A life-size figure on a restaurant robot needs a backbone from the base to the neck. It stands on a foot plate whose top is 323 above the floor and ends under a neck plate at 1364; a shoulder plate sits on its back, centred at 1245 and set by two 6 mm pins 24 apart, and a cable connector with a 21.5 mm barrel and two M3 rivet nuts (5 mm holes) 36 apart faces left at 1170. Eight cables in an 18 mm bundle run up inside; the worst load is a 300 N push backward on the head at 1550, which tips the laden robot; spilled soup reaches the foot, and 100 are needed a year.

The cables have to go up the middle, so the spine is a tube, and flat sides suit the shoulder plate and the connector. I choose 40 mm square stainless tube with 1.5 mm walls, sawn to 1041 mm. It stands spills without a coating, and the 37 mm bore leaves room for the cables beside the connector.

A 300 N push at 1550 mm acts 1227 above the foot, which gives 368 N·m. The section modulus is about 2690 mm³, so the stress there is 137 MPa, below the roughly 210 at which 304 yields. The top moves about 14 mm and springs back.

The holes lie high up, where the moment is small. The left wall has one of 22 mm, 847 above the tube's end, with a 5 mm hole 18 above and below it. The back wall has two 6 mm pin holes at 910 and 934, which place the shoulder plate for welding.

The model, in OpenSCAD:

```openscad
// Spine tube. z = 0 is its lower end, 323 above the floor; +x is the figure's left, +y its back.

$fn = 96;

SIDES = [1, -1]; // upper and lower hole of a pair
RIVET_HOLE = 5; // hole for an M3 blind rivet nut
DECK_Z = 317;
FOOT_T = 6;
JIG_PIN = 6; // two pins of this size set a piece for welding
TUBE_R = 4;
WALL = 3;
NECK_Z = 1372;
SHOULDER_Z = 1245;
SHOULDER_SCREWS = [54, 24];
SPINE = 40;
SPINE_WALL = 1.5;
NECK_PLATE_T = 5;
SPINE_Z = DECK_Z + FOOT_T;
COUPLER_Z = 1170;
COUPLER_D = 22;
COUPLER_SCREWS = 36;
SPINE_L = NECK_Z - WALL - NECK_PLATE_T - SPINE_Z;
eps = 0.1;

COUPLER_SCREW_Z = [for (s = SIDES) COUPLER_Z + s * COUPLER_SCREWS / 2];
SHOULDER_PINS = [for (s = SIDES) s * SHOULDER_SCREWS[1] / 2];

module rounded_square(size, r) {
    offset(r = r)
        square(size - 2 * r, center = true);
}

// A round hole from the tube's axis out through the +x wall.
module side_hole(z, d) {
    translate([0, 0, z])
        rotate([0, 90, 0])
            cylinder(h = SPINE, d = d);
}

// A round hole from the tube's axis out through the +y wall.
module back_hole(z, d) {
    translate([0, 0, z])
        rotate([-90, 0, 0])
            cylinder(h = SPINE, d = d);
}

difference() {
    linear_extrude(height = SPINE_L)
        rounded_square(SPINE, TUBE_R);
    translate([0, 0, -eps])
        linear_extrude(height = SPINE_L + 2 * eps)
            rounded_square(SPINE - 2 * SPINE_WALL, TUBE_R - SPINE_WALL);

    side_hole(COUPLER_Z - SPINE_Z, COUPLER_D);
    for (z = COUPLER_SCREW_Z)
        side_hole(z - SPINE_Z, RIVET_HOLE);

    for (z = SHOULDER_PINS)
        back_hole(SHOULDER_Z + z - SPINE_Z, JIG_PIN);
}
```
